A washing drone keeps its electronics in a flat hexagonal box. This part seals the box's wall against a cover plate; the same piece serves top and bottom.

- From the hexagon's centre, the wall's outer face lies at 199.5 mm on every side; corner radius 12 mm. The wall is 2.4 mm thick.
- Mid-side, over 110 mm, the wall steps back to an outer face at 176 mm. There the seal crosses 2 mm panels and a 4 mm web.
- Gap between wall and plate: 1 mm, set by 4.8 mm round lands at the cover screws.
- Lands, with x outward and y along each side: (194.7, ±59.8). One more at each corner, 224 mm from the centre. 18 in all.
- Rain, hose spray and detergent, 0 to 40 °C. The cover comes off for repairs.
- 500 a year.

The seal has to follow a stepped outline and close under light screws, so I choose soft closed-cell EPDM foam. It takes up no water and needs little force. At 1.5 mm thick it is squeezed by a third in the 1 mm gap.

A steel-rule die cuts it as one ring. Strips would leave joints at the steps, where water would find them.

The band is 3.4 mm wide, so it covers the 2.4 mm wall and the 2 mm panels with some room for misplacement. Its outer edge keeps to the wall's outer face.

At each land the band widens into a pad with a 5 mm hole. The land passes through and touches the plate, so the screws can't crush the foam. About 2 mm of foam or more remains round every hole. The 18 holes also hold the limp ring in place while the cover goes on.

The part in CadQuery (millimetres):

```python
"""Bay gasket."""

import math
import cadquery as cq

FLATS = 400
CORNER_R = 12
ARM_COUNT, ARM_STEP = 6, 60
RIM_INSET = 0.5
RECESS_R = 176
RECESS_HALF = 55
RIM_END_SCREW, RIM_TIP_SCREW = (194.7, 59.8), 224
SEAL_T = 1.5
SEAL_W = 3.2
RIM_LAND_D = 4.8


def polar(r, angle):
    return r * math.cos(math.radians(angle)), r * math.sin(math.radians(angle))


def turned(point, angle):
    (x, y), (c, s) = point, polar(1, angle)
    return x * c - y * s, x * s + y * c


def all_round(points):
    return [turned(p, ARM_STEP * k) for k in range(ARM_COUNT) for p in points]


RIM_SCREWS = all_round([
    RIM_END_SCREW,
    (RIM_END_SCREW[0], -RIM_END_SCREW[1]),
    polar(RIM_TIP_SCREW, ARM_STEP / 2),
])


def bay_edge(inset):
    """The bay's plan: along the rim, into each recess, and across panels and web."""
    out, back, half = FLATS / 2 - RIM_INSET - inset, RECESS_R - inset, RECESS_HALF + inset
    tip = polar(out * 2 / math.sqrt(3), ARM_STEP / 2)
    corners = [(out, -half), (back, -half), (back, half), (out, half), tip]
    bay = cq.Workplane("XY").polyline(all_round(corners)).close().extrude(SEAL_T)

    # each kind of corner lies at its own distance from the centre
    for corner, radius in [((back, half), 1), ((out, half), 4.5 - inset), (tip, CORNER_R - inset)]:
        distance = math.hypot(*corner)
        bay = (
            bay.edges("|Z")
            .filter(lambda e: abs(math.hypot(e.Center().x, e.Center().y) - distance) < 0.01)
            .fillet(radius)
        )
    return bay


def rim_discs(d):
    return cq.Workplane("XY").pushPoints(RIM_SCREWS).circle(d / 2).extrude(SEAL_T)


inside = bay_edge(SEAL_W + 0.2).cut(rim_discs(RIM_LAND_D + 5))
holes = rim_discs(RIM_LAND_D + 0.2)  # on the rim's lands, which set the squeeze

result = bay_edge(0).cut(inside).cut(holes)
```
